- Needed: 150 a year, to join an air cylinder's piston rod to a sliding carriage without forcing the two into line.
- Datum: the carriage's flat face, x = 0, with the rod axis square to it.
- A keeper plate 4 mm thick stands 5 mm off that face. Its hole is 17.2 mm in diameter, on the axis.
- Two spacers hold the keeper; they leave 30 mm clear between them.
- The rod ends in an M10 x 1.25 thread whose tip stands 3.5 mm from the carriage face. A lock nut 5 mm high goes on the same thread, on the cylinder side.
- The rod pulls with up to 800 N, away from the carriage, and pushes back with 113 N.
- It must float at least 0.4 mm in every radial direction.
- Daily washing.

A flange trapped behind the keeper carries the pull and can still slide sideways.

The flange is 28 mm in diameter and 4.6 mm thick, which leaves 0.4 mm of end play in the 5 mm gap and 1 mm to each spacer. The neck is 16.2 mm, so it floats 0.5 mm all round in the 17.2 mm hole. Under 800 N the flange bears on about 383 mm² of keeper, only 2.1 MPa.

The whole nut is 14.4 mm long. The rod's thread fills 11 mm of it, slightly more than its diameter. A 14 mm hexagon, 5 mm long, is milled on the end outside the keeper, so a spanner can hold the nut against its lock nut. Its corners measure 16.2 mm, which is why the neck has that size.

It is turned from 304, tapped and parted off, then tumbled and passivated for the washing.

CAD program (CadQuery, mm):

```python
"""Coupling nut. The rod axis is z here: z = 0 is the hexagon's end, toward the cylinder, and the flange's end at z = 14.4 faces the carriage."""

import math

import cadquery as cq

LEAD = 0.5  # lead-in chamfer
ROD_END_D = 10
COUPLING_L, COUPLING_AF, COUPLING_HEX_L, COUPLING_D, FLANGE_D, FLANGE_T = 14.4, 14, 5, 16.2, 28, 4.6


def turn(*points):
    """Revolves a half section of (radius, z) about z."""
    return cq.Workplane("XZ").polyline(points).close().revolve(360, (0, 0, 0), (0, 1, 0))


def spanner_hexagon(body, af, z, length):
    """Cuts six flats from z upward."""
    waste = (
        cq.Workplane("XY")
        .workplane(offset=z)
        .circle(2 * af)
        .polygon(6, af / math.cos(math.pi / 6))
        .extrude(length)
    )
    return body.cut(waste)


r, neck = COUPLING_D / 2, COUPLING_L - FLANGE_T
nut = turn(
    (ROD_END_D / 2, 0),
    (r - LEAD, 0),
    (r, LEAD),
    (r, neck),
    (FLANGE_D / 2, neck),
    (FLANGE_D / 2, COUPLING_L),
    (ROD_END_D / 2, COUPLING_L),
)
nut = spanner_hexagon(nut, COUPLING_AF, 0, COUPLING_HEX_L)

result = nut
```
